- Joins the end of a robot's upper arm tube to a joint housing.
- Datum: the housing's face, z = 0; the tube lies at positive z.
- Housing: 116 mm across, bore 88 × 7 deep, ten M4 threads on a 102 circle, every 30° except at 0° and 180°.
- An M3 screw comes in radially through the housing at 0°, z = −3.5, its tip at radius 41.5; it must fix the angle.
- Tube: 86 mm outside, end face at z = 10, bored to 78.6 for 23 mm. It has 4 mm cross holes at 0° and 180°, 7 mm from its end.
- Wires with their plugs pass through the middle.
- Bending: 150 N m peak, 290 N m in an emergency stop.
- Indoor use, IP54.
- 3,000 a year.

Every main surface is round about one axis, so I turn it from thick 6061 tube. Welding would soften the drawn tube and warp its end, so the joint is bonded.

The spigot is 22 mm long. Its first part, 78.56 mm, centres the tube; the rest is 78.2 mm and leaves a 0.2 mm film of adhesive over 18 mm. In an emergency stop the bond sees 290,000 / (π × 39.2² × 18) = 3.3 MPa, low for an epoxy. Two 4 mm dowels back it up and fix the angle.

The plate is 5 mm thick with ten 4.5 mm holes. A cone from 92 to 86 mm leads the load into the tube and leaves room for the screw heads. A pilot of 87.92 mm enters the housing, with a 3.2 mm notch for the radial screw. The bore of 71 mm passes the plugs.

CAD program (FreeCAD, mm):

```python
"""Upper arm flange."""

import math
import FreeCAD as App
import Part
from FreeCAD import Vector

CLEAR = {2: 2.4, 3: 3.4, 4: 4.5, 5: 5.5, 6: 6.6, 8: 9, 10: 11, 12: 13}
PILOT_PLAY = 0.08  # H8/f7 in the couplings
LOCK_NOTCH = 3.2
LOCK_SCREW = 16


def polar(r, angle):
    return r * math.cos(math.radians(angle)), r * math.sin(math.radians(angle))


class Module:
    """A joint module of one size. z runs from the output face toward the lid; the side port faces +x."""

    def __init__(self, d, screw, coupling_r, coupling_angles, pilot_d, pilot):
        self.d = d
        self.r = d / 2
        self.screw = screw
        self.coupling_r = coupling_r
        self.coupling_angles = coupling_angles
        self.pilot_d = pilot_d
        self.pilot = pilot


LARGE = Module(
    d=116, screw=4, coupling_r=51, coupling_angles=(30, 60, 90, 120, 150, 210, 240, 270, 300, 330),
    pilot_d=88, pilot=6)
UPPER_TUBE_D, UPPER_TUBE_WALL, ARM_FLANGE, ARM_NECK = 86, 4, 5, 10
SPIGOT, LAND, ARM_BORE = 22, 4, 71  # whole length of the spigots, their centring land with its lead-in, and their bore; the adhesive has the length behind the land
LAND_PLAY, GLUE, SKIM = 0.04, 0.4, 0.6  # on the diameter: play of the land, adhesive, and what is bored out of the drawn tubes
UPPER_SEAT = UPPER_TUBE_D - 2 * UPPER_TUBE_WALL + SKIM
ARM_PIN, ARM_PIN_LENGTH, ARM_PIN_ANGLES, PIN_INSET = 4, 8, (0, 180), 7  # solid, flush dowels clock each end of a tube and back up its bond


def stepped(z, *steps):
    """Points (r, z) of a stepped outline that starts at z; each step is a diameter and where it ends."""
    points = []
    for d, end in steps:
        points += [(d / 2, z), (d / 2, end)]
        z = end
    return points


def outline(outside, inside, edge=0.3, sharp=()):
    """The half section of a turned piece, its square outer corners chamfered except at the heights in sharp."""
    corners, points = outside + inside[::-1], []
    for a, b, c in zip(corners[-1:] + corners, corners, corners[1:] + corners[:1]):
        ab, bc = math.dist(a, b), math.dist(b, c)
        turn = ((b[0] - a[0]) * (c[1] - b[1]) - (b[1] - a[1]) * (c[0] - b[0])) / ab / bc
        if edge and turn > 0.99 and b[0] > 0 and b[1] not in sharp and min(ab, bc) > 1.5 * edge:
            for end, length in ((a, ab), (c, bc)):
                points.append((b[0] + (end[0] - b[0]) * edge / length, b[1] + (end[1] - b[1]) * edge / length))
        else:
            points.append(b)
    return points


def half_section(points):
    corners = [Vector(r, 0, z) for r, z in points]
    return Part.Face(Part.makePolygon(corners + corners[:1]))


def lock_notch(j):
    """A round-ended slot that runs outward through the pilot."""
    start, w, z = j.r - 0.5 - LOCK_SCREW, LOCK_NOTCH / 2, -j.pilot
    end = start + 8 + w
    a, b = Vector(end, -w, z), Vector(end, w, z)
    c, d = Vector(start, w, z), Vector(start, -w, z)
    wire = Part.Wire([
        Part.LineSegment(a, b).toShape(),
        Part.LineSegment(b, c).toShape(),
        Part.Arc(c, Vector(start - w, 0, z), d).toShape(),
        Part.LineSegment(d, a).toShape(),
    ])
    return Part.Face(wire).extrude(Vector(0, 0, j.pilot - 1))


def spigot(seat, z):
    """A land that centres the tube at its shoulder, its lead-in, then room for the adhesive."""
    return stepped(z, (seat - LAND_PLAY, z + LAND - 1)) + stepped(z + LAND, (seat - GLUE, z + SPIGOT))


def arm_flange_outline():
    j, r = LARGE, UPPER_TUBE_D / 2
    return outline([*stepped(-j.pilot, (j.pilot_d - PILOT_PLAY, 0), (j.d, ARM_FLANGE)), (r + 3, ARM_FLANGE), (r, ARM_FLANGE + 3), (r, ARM_NECK),
                    *spigot(UPPER_SEAT, ARM_NECK)], stepped(-j.pilot, (ARM_BORE, ARM_NECK + SPIGOT)), 0.5, sharp=(ARM_NECK,))


flange = half_section(arm_flange_outline()).revolve(Vector(0, 0, 0), Vector(0, 0, 1), 360)

for angle in LARGE.coupling_angles:
    flange = flange.cut(Part.makeCylinder(CLEAR[LARGE.screw] / 2, ARM_FLANGE, Vector(*polar(LARGE.coupling_r, angle), 0)))

flange = flange.cut(lock_notch(LARGE))

pin_end = (UPPER_SEAT - GLUE) / 2 - ARM_PIN_LENGTH
for angle in ARM_PIN_ANGLES:
    # the drill starts 1 mm outside the spigot
    flange = flange.cut(Part.makeCylinder(ARM_PIN / 2, ARM_PIN_LENGTH + 1,
                                          Vector(*polar(pin_end, angle), ARM_NECK + PIN_INSET),
                                          Vector(*polar(1, angle), 0)))

result = flange.removeSplitter()
Part.show(result)
```
